A charging station meets this rear cover of a robot's base at 0.1 m/s and feeds 5 A through two brass strips, 90 × 12 × 3 mm, that lie level on it, 73 and 101 mm above the floor. Each strip has M4 threads 30 mm to either side of the middle, and their screws must stay tight for years. Two M12 sensors, 30 mm to either side, and a 16 mm switch between them sit 133 mm up. The cover spans 27 to 163 mm in height and lies between side covers whose edges stand 100 mm from the middle at the bottom, spread by 3° upward and have 6 mm lips to lap. At the cover's top edge the base bows rearward with a 720 mm radius to y = 275 from its centre; from there its wall leans outward by 2° on the way down, as the side covers do. Screws rise through a plate, top at 34 mm, at (±66, 243). It comes off backward; 1,500 a year.

The strips need a flat seat on a bowed base. Cutting the bow 3 mm short of its crown gives a flat about 131 mm wide, enough for strips of 90.

Polypropylene creeps under a screw, so clamping contacts through it would loosen them. The strip holes are therefore 6.4 mm, wide enough for brass ferrules that carry the screw force. The flat is exactly 3 mm thick to suit ferrules of that length; the rest of the wall is 3.5 mm against knocks.

The panel is injection moulded and leaves its mould upward. All seven dock holes run level and parallel, so one slide forms them. The seams spread upward by 3°, and the wall's inner half is cut back there to take the neighbours' lips.

Two hollow towers end in bosses for M4 inserts on the plate, so two screws from below free the panel.

The part in build123d (millimetres):

```python
"""Rear panel. It slides off backward with the contacts, and opens the way to the motor driver."""

import math
from functools import cache
from build123d import *

SIDES = (1, -1)
WALL = 3  # of the large mouldings
DRAFT = 1
INSERT_L = {3: 4, 4: 6}


def grid(x, y, centre=(0, 0)):
    """The four corners at plus and minus x and y."""
    return [(centre[0] + i * x, centre[1] + j * y) for j in SIDES for i in SIDES]


def tan(degrees):
    return math.tan(math.radians(degrees))


def sin(degrees):
    return math.sin(math.radians(degrees))


def cos(degrees):
    return math.cos(math.radians(degrees))


BASE_HALF_W, BASE_HALF_L, BASE_BOW, FRONT_R, REAR_R = 246.4, 275, 720, 75, 60
SKIRT_Z = 27
SLOT_Z = 163
SKIRT_TAPER, SHELL_TAPER = 2, 8
SKIRT_WALL = 3.5  # it takes the knocks
SLOT_BACK = -176
FASCIA_Z, FASCIA_Y, FASCIA_LEAN, FASCIA_STEP = 75, -195, 16, 3  # the front steps in along a slanted crease
SKIRT_TOWERS, TOWER_BOSS = grid(223, 118) + grid(66, 243), 8
SEAM_GAP = 0.3
SEAM_LAP = 6
REAR_SEAM = 100
REAR_SPLAY = 3
DOCK = Plane((0, BASE_HALF_L - 3, SLOT_Z), x_dir=(-1, 0, 0), z_dir=(0, cos(SKIRT_TAPER), sin(SKIRT_TAPER)))  # flat at the rear
CONTACTS = (-62, -90)
CONTACT_SCREWS = 30
SWITCH_AT = -30
SWITCH_D = 16
FERRULE_D = 6
SENSOR_D = 12
DOCK_SENSORS = [(30, SWITCH_AT), (-30, SWITCH_AT)]
PLATE_Z = 30
PLATE_T = 4
PLATE_TOP = PLATE_Z + PLATE_T
POST_D = 16
POSTS = grid(188, 106)


def outline(points, plane=Plane.XY):
    """A polygon on a plane; a third number rounds that corner."""
    with BuildSketch(plane) as sketch:
        Polygon(*[p[:2] for p in points], align=None)
        for u, v, *radius in points:
            if radius:
                fillet(sketch.vertices().sort_by_distance((u, v, 0))[0], radius[0])
    return sketch.sketch


def level(z):
    return Plane.XY.offset(z)


def both_sides(path):
    """A path on the right, continued by its mirror image."""
    return path + [(-u, *rest) for u, *rest in path[::-1]]


def turned(profile):
    """A solid of revolution about Z, from radii and heights."""
    with BuildPart() as part:
        revolve(outline(profile, Plane.XZ), Axis.Z)
    return part.part


def cone(d, z0, z1, draft=DRAFT):
    """A drafted pin that is d across at z0 and narrows toward z1."""
    return turned([(0, z0), (d / 2, z0), (d / 2 - abs(z1 - z0) * tan(draft), z1), (0, z1)])


def pocket(floor_d, floor, mouth, grown):
    """The inside of a hollow screw tower that stands on the level floor, with its skin grown toward the outside."""
    return cone(floor_d + 2 * grown, floor + WALL - grown, mouth, -DRAFT)


def insert_boss(d, length):
    """A boss for a heat-set insert; its face is at z = 0 and its root below."""
    with BuildPart() as part:
        add(cone(2 * (d + 1), 0, -length, -DRAFT))
        add(cone(d + 0.7, 0, -INSERT_L[d] - 1.5, 0.6), mode=Mode.SUBTRACT)
    return part.part


def base_plan(z, inset=0.0):
    """The outline of the base at a height."""
    grow = (SLOT_Z - z) * tan(SKIRT_TAPER if z < SLOT_Z else SHELL_TAPER) - inset
    with BuildSketch(level(z)) as plan:
        Rectangle(2 * (BASE_HALF_W + grow), 3 * BASE_HALF_L)
        for side in SIDES:
            with Locations((0, side * (BASE_HALF_L - BASE_BOW))):
                Circle(BASE_BOW + grow, mode=Mode.INTERSECT)
        fillet(plan.vertices().filter_by(lambda v: v.Y < 0 and abs(v.X) < BASE_HALF_W + grow + 1), FRONT_R + grow)
        fillet(plan.vertices().filter_by(lambda v: v.Y > 0), REAR_R + grow)
    return plan.sketch


def fascia(inset):
    """All that lies ahead of the slanted crease."""
    with BuildPart() as part:
        rake = [(FASCIA_Y + inset + (z - FASCIA_Z) * tan(FASCIA_LEAN), z) for z in (0, 300)]
        extrude(outline([*rake, (-350, 300), (-350, 0)], Plane.YZ), 300, both=True)
    return part.part


@cache
def skirt_body(inset):
    """The skirt as a solid; with an inset, the room in it."""
    top, bottom = SLOT_Z - inset, SKIRT_Z - inset
    stepped = lambda z: base_plan(z, inset + FASCIA_STEP * (z - FASCIA_Z) / (SLOT_Z - FASCIA_Z))
    with BuildPart() as relief:
        add(fascia(inset))
        loft([stepped(bottom), stepped(top)], ruled=True, mode=Mode.SUBTRACT)
    with BuildPart() as part:
        loft([base_plan(bottom, inset), base_plan(top, inset)], ruled=True)
        add(relief.part, mode=Mode.SUBTRACT)
        split(bisect_by=DOCK.offset(-min(inset, WALL)), keep=Keep.BOTTOM)
        with Locations(*SKIRT_TOWERS):
            add(pocket(14, PLATE_TOP + TOWER_BOSS, SLOT_Z + 1, min(inset, WALL)), mode=Mode.SUBTRACT)
    return part.part


def dock_holes():
    """Axis and diameter of the holes for the charging contacts, the docking sensors and the power switch."""
    holes = [(s * CONTACT_SCREWS, h, FERRULE_D + 0.4) for s in SIDES for h in CONTACTS] + [(x, h, SENSOR_D + 0.4) for x, h in DOCK_SENSORS] + [(0, SWITCH_AT, SWITCH_D + 0.4)]
    return [(Plane(DOCK.from_local_coords((x, height, -WALL / 2)), z_dir=(0, 1, 0)), d) for x, height, d in holes]


def skirt_ends(grown):
    """All that lies ahead of the slanted crease, or between the seams of the rear panel."""
    with BuildPart() as part:
        add(fascia(grown))
        extrude(outline(both_sides([(REAR_SEAM + grown + (z - SKIRT_Z) * tan(REAR_SPLAY), z) for z in (0, 300)]), Plane.XZ.offset(-350)), 200)
    return part.part


@cache
def skirt_ring():
    """The four panels of the skirt as one. Screws from below hold them, in the bosses under their towers."""
    with BuildPart() as part:
        add(skirt_body(0))
        add(skirt_body(SKIRT_WALL), mode=Mode.SUBTRACT)
        # Opening for the chassis and the wheels; the rim's notches pass knocks to the posts
        with BuildSketch(level(SLOT_Z - SKIRT_WALL)):
            add(outline(both_sides([(POSTS[0][0], SLOT_BACK + 5), (POSTS[0][0], -62, 6), (230, -62, 6), (230, 62, 6), (POSTS[0][0], 62, 6), (POSTS[0][0], 222, 30)])))
            with Locations(*POSTS):
                Circle(POST_D / 2 + 0.5)
        extrude(amount=SKIRT_WALL, mode=Mode.SUBTRACT)
        with Locations(*[Plane((x, y, PLATE_TOP), z_dir=(0, 0, -1)) for x, y in SKIRT_TOWERS]):
            add(insert_boss(4, TOWER_BOSS + 1))
    return part.part


def seam_lap(gap):
    """The inner half of the wall along the seams: the lip of a side panel, or with a gap its rebate."""
    with BuildPart() as part:
        add(skirt_body((SKIRT_WALL + SEAM_GAP / 2) / 2 - gap / 2))
        split(bisect_by=level(SLOT_Z - SKIRT_WALL - SEAM_GAP + gap), keep=Keep.BOTTOM)
        add(skirt_ends(-SEAM_LAP - gap), mode=Mode.SUBTRACT)
    return part.part


@cache
def end_panels():
    with BuildPart() as part:
        add(skirt_ring())
        add(skirt_ends(-SEAM_GAP / 2), mode=Mode.INTERSECT)
        add(seam_lap(SEAM_GAP), mode=Mode.SUBTRACT)
    return part.part


with BuildPart() as part:
    add(end_panels())
    split(bisect_by=Plane.XZ, keep=Keep.BOTTOM)
    for axis, d in dock_holes():
        with Locations(axis):
            Cylinder(d / 2, 3 * WALL, mode=Mode.SUBTRACT)

result = part.part
```
